Each digit of a hand exoskeleton has an end joint that turns on a fixed journal at one side; with two in a set, 20 are needed a year. Measured outward from the wall that carries the journal, a bronze pulley with a 6 mm bore occupies 0.2 to 6.8 mm. Its outer end is an 8 mm hub pressed into the moving shell, and pulley and shell must not come off. The wall has a seat 6 mm across and 0.6 mm deep. An M2.5 countersunk screw, 6 mm long, passes through the 1.9 to 2.1 mm of metal behind it. A rope loads the pulley with up to 80 N, at most 2.8 mm from the wall. The joint swings through 90°, unsealed, near sweaty skin.

Wear matters more than strength here. The rope's 80 N at 2.8 mm bends the journal with only 224 / 20 = 11 MPa, and the pulley's bore sees 80 / (6 × 6.6) = 2 MPa. Tempered 420 stainless gives the bronze a harder, rust-resistant surface to turn on.

The journal is 5.97 mm in diameter and 7.5 mm long under its flange. Of that, 0.6 mm stands in the wall's seat, which takes the side load off the screw. The rest leaves 0.1 mm of play outside the pulley.

The flange is 9 mm across and 0.8 mm thick. It overlaps the 8 mm hub and so keeps the pulley and its shell in place. The M2.5 thread runs 5.1 mm in from the seated end, and the screw fills about 4 mm of it. A recess 4.8 mm across and 3.2 mm deep opens in the flange. Journal and thread are made in one chucking, the recess in a second.

A slot milled across the flange's outer face, 1.3 mm wide and 0.5 mm deep, lets an 8 × 1.2 mm screwdriver hold the journal while the screw is tightened or undone. Without it the journal would be round all over, and nothing but friction would keep it from turning with the screw. The slot leaves 0.3 mm of the flange's thickness beneath it.

The model, in FreeCAD:

```python
"""End sleeve. Z points outward from z = 0 under the flange; the wall's face is at z = -6.9, and the seated end at z = -7.5."""

import FreeCAD as App
import Part
from FreeCAD import Vector

Z = Vector(0, 0, 1)
RUN = 0.03
SIDE_PLAY = 0.2
PIN_THREAD = 2.5
HINGE_Y = 12.5
END_EAR_Y = 19.3
SLEEVE_D, SLEEVE_FLANGE_D, SLEEVE_FLANGE_H, SLEEVE_RECESS_D, SLEEVE_RECESS_L = 6, 9, 0.8, 4.8, 3.2
SLEEVE_SEAT = 0.6
SLEEVE_SLOT = (1.3, 0.5)  # width and depth, for an 8 x 1.2 mm screwdriver that holds the sleeve against its screw
END_PLAY = 0.1
SLEEVE_L = END_EAR_Y + END_PLAY - HINGE_Y + SLEEVE_SEAT


def half_section(points):
    """A turned piece's section through its Z axis, from (radius, z) points."""
    return Part.Face(Part.makePolygon([Vector(r, 0, z) for r, z in points + points[:1]]))


def hub(d, end, root):
    """The (radius, z) points of a hub with a lead-in."""
    return [(d / 2 - SIDE_PLAY, end), (d / 2, end + SIDE_PLAY), (d / 2, root)]


SLEEVE_FLOOR = SLEEVE_FLANGE_H - SLEEVE_RECESS_L
END_SLEEVE = [
    (0, -SLEEVE_L),
    *hub(SLEEVE_D - RUN, -SLEEVE_L, 0),
    (SLEEVE_FLANGE_D / 2, 0),
    (SLEEVE_FLANGE_D / 2, SLEEVE_FLANGE_H),
    (SLEEVE_RECESS_D / 2, SLEEVE_FLANGE_H),
    (SLEEVE_RECESS_D / 2, SLEEVE_FLOOR),
    (0, SLEEVE_FLOOR),
]

piece = half_section(END_SLEEVE).revolve(Vector(0, 0, 0), Z, 360)
slot = Part.makeBox(
    2 * SLEEVE_FLANGE_D, SLEEVE_SLOT[0], 2 * SLEEVE_SLOT[1],
    Vector(-SLEEVE_FLANGE_D, -SLEEVE_SLOT[0] / 2, SLEEVE_FLANGE_H - SLEEVE_SLOT[1]),
)
piece = piece.cut(slot)
piece = piece.cut(Part.makeCylinder(PIN_THREAD / 2, SLEEVE_L, Vector(0, 0, -SLEEVE_L), Z))

result = piece.removeSplitter()
Part.show(result)
```
